In the lifting gear of a toy, a slipping clutch rides on this shaft. Positions are along the shaft, from the toy's middle plane.

The clutch is a stack of plastic parts with bores of 3.12 to 3.2 mm, filling −4 to 31.1 mm. A spring inside pushes the stack apart with 66 N. The shaft must hold both ends together, because the plastic case must not feel that force. All parts slide on from the positive end, and the last one must be secured there.

The shaft turns at about 25 rpm in plain plastic bores of 3.2 mm, at −10.3 to −5.2 and 32.3 to 36.2 mm. Between stack and bores, 1.2 mm is free at each end. Gear teeth load it sideways with about 53 N at 0 and 30 N at 13 mm, in nearly the same direction. We need 100,000 a year, one per toy.

Two tooth loads bend the shaft with roughly 500 N mm, about 200 MPa in a 3 mm round. That rules out plastic, so it is steel wire, headed and nickel plated.

Heading gives the fixed end: a collar 5 mm across and 1 mm thick, from −5 to −4 mm, which fits the free gap with 0.2 mm to spare. Beyond it a 3 mm tail runs to −10 mm in its bearing. The other end must let the stack slide on, so it stays plain to 36 mm and has a groove for a 0.6 mm retaining clip at 31.1 mm. The clip also fits its gap.

The groove is 2.3 mm in diameter and 0.64 mm wide. Heading cannot form it, so it is turned afterwards. The spring pulls there with 66 N on 4.2 mm², or 16 MPa, and the tooth loads add about 60 MPa of bending, which steel bears easily.

The model, in build123d:

```python
"""Clutch shaft. Here z = 0 is the collar's face toward the stack, at -4 mm in the brief, and z runs the other way: z = -4 - position."""

import math
from build123d import *

DRAFT = 1.0
PIN = 3.0  # pivot pins and axles
PIN_TIP, PIN_TIP_L = 2.5, 8  # diameter and length of a stepped pin's thinner end; this shaft has none


def plane(axis, at):
    """Sketches lie in (y, z) across x, in (x, z) across y, and in (x, y) across z."""
    return {"x": Plane.YZ.offset(at), "y": Plane.XZ.offset(-at), "z": Plane.XY.offset(at)}[axis]


def unit(axis):
    return Vector(*(float(axis == name) for name in "xyz"))


def poly(points, radius=0):
    """A polygon; a third number in a point is that corner's own radius."""
    area = sum(a[0] * b[1] - b[0] * a[1] for a, b in zip(points, [*points[1:], points[0]]))
    points = points if area > 0 else points[::-1]
    edges, ends = [], []
    for before, here, after in zip([points[-1], *points], points, [*points[1:], points[0]]):
        r, at = here[2] if len(here) > 2 else radius, Vector(*here[:2])
        back, on = (Vector(*before[:2]) - at).normalized(), (Vector(*after[:2]) - at).normalized()
        half = math.radians(back.get_angle(on)) / 2
        if r and half < 1.55:
            a, b = at + back * (r / math.tan(half)), at + on * (r / math.tan(half))
            edges.append(Edge.make_three_point_arc(a, at + (back + on).normalized() * (r / math.sin(half) - r), b))
            ends.append((a, b))
        else:
            ends.append((at, at))
    edges += [Edge.make_line(a[1], b[0]) for a, b in zip(ends, [*ends[1:], ends[0]]) if (a[1] - b[0]).length > 1e-6]
    face = Face(Wire(edges))
    return face if face.normal_at().Z > 0 else -face


def disc(centre, d):
    return Face(Wire.make_circle(d / 2, Plane((*centre, 0))))


def prism(axis, outline, start, end, draft=DRAFT):
    """An outline drawn out along an axis; it narrows from start to end by the draft."""
    base = plane(axis, start)
    solid = Solid.extrude(base * outline.face(), unit(axis) * (end - start))
    if draft:
        way = unit(axis) * math.copysign(1, end - start)
        walls = [f for f in solid.faces() if abs(f.normal_at().dot(way)) < 0.5]
        solid = solid.draft(walls, Plane(base.origin, z_dir=way), draft)
    return solid


def pad(axis, outlines, start, end, draft=DRAFT, mode=Mode.ADD):
    add([prism(axis, o, start, end, draft) for o in (outlines if isinstance(outlines, list) else [outlines])], mode=mode)


def pocket(axis, outlines, mouth, floor, draft=DRAFT):
    pad(axis, outlines, mouth, floor, draft, Mode.SUBTRACT)


def spindle(profile):
    """A body of revolution about z from its (radius, z) outline."""
    return Solid.revolve(Plane.XZ * poly(profile), 360, Axis.Z)


CLUTCH_SHAFT_X, CLUTCH_COLLAR, CLIP_X = (-10, 36), -4, 31.1  # collar and clip of the steel shaft take the spring's force
CLIP = (2.3, 6, 0.6)  # DIN 6799: groove, outside, thickness
PIN_HEAD = (5, 1)


def pin_profile(length, stepped=False, tail=0, high=PIN_HEAD[1]):
    """A headed pin; the head bears on z = 0, the shank points to -z, and a tail may stand beyond the head.
    The clutch shaft has no knurl: the stack must slide over it"""
    r, tip, head = PIN / 2, (PIN_TIP if stepped else PIN) / 2, PIN_HEAD[0] / 2
    step = [(tip, PIN_TIP_L - length - 0.2), (r, PIN_TIP_L - length + 0.2)] if stepped else []
    end = [(r, high), (r, tail - 0.5), (r - 0.3, tail), (0, tail)] if tail else [(0, high)]
    return [(0, -length), (tip - 0.3, -length), (tip, 0.5 - length), *step, (r, 0), (head, 0), (head, high - 0.3), (head - 0.3, high), *end]


CLUTCH_PROFILE = pin_profile(CLUTCH_SHAFT_X[1] - CLUTCH_COLLAR, tail=CLUTCH_COLLAR - CLUTCH_SHAFT_X[0])
CLIP_GROOVE = (CLUTCH_COLLAR - CLIP_X - CLIP[2], CLUTCH_COLLAR - CLIP_X + 0.04)

with BuildPart() as shaft:
    add(spindle(CLUTCH_PROFILE))
    pocket("z", disc((0, 0), PIN + 1) - disc((0, 0), CLIP[0]), *CLIP_GROOVE, 0)

result = shaft.part
```
